This piece houses the right wheel's gears and is also the arm on which the wheel drops 26°. Datum: floor under the robot's centre, x outboard, y forward, z up; pairs are (y, z).

- Arm pin: ground, 4 mm, at (52, 20), x 80.2 to 141.2; a chassis rib under it, which ends at x 100.9, stops the arm inboard.
- Wheel: 68 mm, x 101.5 to 118.5, open on its outboard side, on (-10, 34); its axle runs in a 5 x 9 x 8 flanged bush. Load 14 N.
- Gears: on 2 x 16 mm steel pins at (13.6, 38.2) and (34.3, 41.8), from x 122.5; axle's gear 39.4 mm.
- Motor: inboard, face x 119.5, at (49.1, 44.4), boss 6.4, two M2.5 17 mm apart.
- Lid: closes at x 133.5, on three 2.2 x 6.5 thread-forming screws at (-35, 34), (30, 17) and (56, 31).
- Spring: pulls 9 N rearward at (56, 70), x 132.
- Cover slot: x 123.5 to 134, y 32.7 to 59.2, z 59.5 to 61.3; its ends stop the arm.
- Drop switch: at full drop, lever pressed to y 34.3 at x 124 to 126, z 64.

Greased inside; 50,000 yearly.

The gear centres must hold while the motor warms the case and the wheel pulls on it, so I choose nylon with 30 % glass, injection moulded as an open tray with a 2 mm floor and 1.6 mm walls.

A sleeve round the arm pin reaches inboard to x 101.2. The wheel's middle, at x 110, then lies between the ends of the bearing length, and its load doesn't twist the arm off its pin. The bore is 4.1 mm at the inner end and opens toward the lid for draft, so the lid has to guide the other end.

The bush is pressed into a 13 mm boss that reaches into the wheel. The gear pins sit 3.8 mm deep in holes 0.02 mm under size.

A horn 6.4 mm wide and 3 mm thick rises through the cover's slot to the spring. It stands 14 mm clear of the case, so the spring alone gives 9 x 14 / 20.5 = 6 MPa. The same horn meets the slot's ends as a stop, and a finger beside it works the drop switch. With the wheel on the floor, the horn leans on the slot's front end with (14 x 62 - 9 x 50) / 40.4 = 10.3 N, 4.4 mm above the case. That brings it to (126 + 45) / 20.5, about 8 MPa, where damp glass-filled nylon breaks at about 100.

The part in CadQuery (millimetres):

```python
"""Right gear case. Gearbox and swing arm in one. The program's x, y, z are the brief's y, z, x, from the same origin."""

import math
import cadquery as cq

WALL, THIN = 2, 1.6
DRAFT, DEEP_DRAFT = 1, 0.6
COVE = 1
PLAY = 0.2
PRESS = 0.08  # it only centres the bush, which is shut in between its boss and the wheel's hub
SMALL_PILOT = 1.75
SMALL_BOSS = 5.2
AXLE = (-10, 34)
PIVOT = (52, 20)
GEAR_LINE = 10  # slope of the line from axle to motor
PINION_Z = 12
GEAR_Z = 48
MODULES = (0.8, 0.7, 0.5)  # from the axle to the motor: 64 to 1
STATIONS = [sum(MODULES[:k]) * (PINION_Z + GEAR_Z) / 2 for k in range(4)]
CASE_X = 119.5
CASE_FLOOR = 121.5
CASE_RIM = 133.5
GEAR_X = 122.5
GEAR_PIN = 2
PIN_THRUST_D = 3.6
CASE_SCREWS = [(-35, 34), (30, 17), (56, 31)]
HINGE_D = 4
HINGE_PLAY = 0.1
SLEEVE_END = 101.2
HORN, HORN_R, HORN_T, FINGER_X, FINGER_TOP = (56, 70), 3.2, 3, 124, 67  # spring lever on the gear case


def polar(r, angle, at=(0, 0)):
    return at[0] + r * math.cos(math.radians(angle)), at[1] + r * math.sin(math.radians(angle))


def lean(height, draft=DRAFT):
    return height * math.tan(math.radians(draft))


def hull(circles, inset=0):
    """The outline of a band round circles (x, y, r) that run anticlockwise."""
    circles = [(x, y, r - inset) for x, y, r in circles]
    ways = [math.degrees(math.atan2(b[1] - a[1], b[0] - a[0]) - math.acos((a[2] - b[2]) / math.dist(a[:2], b[:2])))
            for a, b in zip(circles, circles[1:] + circles[:1])]
    sketch = cq.Workplane("XY")
    for k, (x, y, r) in enumerate(circles):
        start, end = ways[k - 1], ways[k]
        first, middle, last = (polar(r, a, (x, y)) for a in (start, start + (end - start) % 360 / 2, end))
        sketch = sketch.lineTo(*first) if k else sketch.moveTo(*first)
        sketch = sketch.threePointArc(middle, last)
    return sketch.close()


def pad(sketch, z0, z1, draft=DRAFT):
    """The sketch at z0, extruded to z1; its sides lean in by the draft."""
    feature = sketch.extrude(abs(z1 - z0), taper=draft)
    return (feature if z1 > z0 else feature.mirror("XY")).translate((0, 0, z0))


def post(d, z0, z1, *points, draft=DRAFT):
    """Round bosses or cores of diameter d at z0, which lean in toward z1."""
    height = abs(z1 - z0)
    cone = cq.Solid.makeCone(d / 2, d / 2 - lean(height, draft), height, cq.Vector(0, 0, z0), cq.Vector(0, 0, z1 - z0))
    return cq.Workplane("XY").pushPoints(points).eachpoint(lambda loc: cone.moved(loc))


def pin(d, z0, z1, *points):
    return cq.Workplane("XY", origin=(0, 0, z0)).pushPoints(points).circle(d / 2).extrude(z1 - z0)


def pilot(d, mouth, bottom, *points):
    """Cored holes for thread-forming screws or pins, d at the mouth."""
    return post(d, mouth, bottom, *points, draft=0.5)


def station(k):
    """The axle (0), the two gear pins (1, 2) and the motor (3)."""
    return polar(STATIONS[k], GEAR_LINE, AXLE)


def case_outline(inset=0):
    return hull([(*AXLE, 22.4), (*PIVOT, 5.8), (*station(3), 13.5), (*station(1), 20.2)], inset)


def wheel_motor_screws():
    return [polar(8.5, GEAR_LINE + a, station(3)) for a in (90, 270)]


horn_y, horn_z = HORN
gear_pins = [station(1), station(2)]

lever = cq.Workplane("XY").center(horn_y, horn_z - 12).slot2D(24 + 2 * HORN_R, 2 * HORN_R, 90)
finger = cq.Workplane("XY").center(horn_y, (horn_z - 22 + FINGER_TOP) / 2).rect(2, FINGER_TOP - horn_z + 22)
cavity = pad(case_outline(THIN), CASE_RIM, CASE_FLOOR).faces("<Z").edges().fillet(COVE)

case = (
    pad(case_outline(), CASE_RIM, CASE_X).faces("<Z").edges().fillet(WALL)
    .union(post(6, CASE_RIM, CASE_RIM - 9.5, CASE_SCREWS[0]))
    .union(pad(lever, CASE_RIM, CASE_RIM - HORN_T, 0))
    .union(pad(finger, CASE_RIM - 1, FINGER_X))  # the finger works the drop switch
    .cut(cavity)
)

# bosses
case = (
    case
    .union(post(13, CASE_X + 1, CASE_X - 4, AXLE))
    .union(post(8.6, CASE_X + 1, SLEEVE_END, PIVOT, draft=DEEP_DRAFT))
    .union(post(9, CASE_FLOOR - 1, CASE_RIM, PIVOT))
    .union(post(SMALL_BOSS + 0.4, CASE_FLOOR - 1, CASE_RIM, *CASE_SCREWS[1:]))
    .union(pin(5, CASE_X - 2, CASE_FLOOR, *gear_pins))
    .union(pin(PIN_THRUST_D, CASE_X - 2, GEAR_X - PLAY, *gear_pins))
)

# bores
hinge_mouth = HINGE_D + HINGE_PLAY + 2 * lean(CASE_RIM - SLEEVE_END, DEEP_DRAFT)
case = (
    case
    .cut(pin(9 - PRESS, CASE_X - 4, CASE_FLOOR, AXLE))
    .cut(post(hinge_mouth, CASE_RIM, SLEEVE_END, PIVOT, draft=DEEP_DRAFT))
    .cut(pin(6.5, CASE_X, CASE_FLOOR, station(3)))
    .cut(pin(2.4, CASE_X, CASE_RIM, HORN))
    .cut(pin(2.8, CASE_X, CASE_FLOOR, *wheel_motor_screws()))
    .cut(pin(GEAR_PIN - 0.02, CASE_X - 1, GEAR_X, *gear_pins))
    .cut(pilot(SMALL_PILOT, CASE_RIM, CASE_RIM - 8, CASE_SCREWS[0]))
    .cut(pilot(SMALL_PILOT, CASE_RIM, CASE_FLOOR, *CASE_SCREWS[1:]))
)

result = case
```
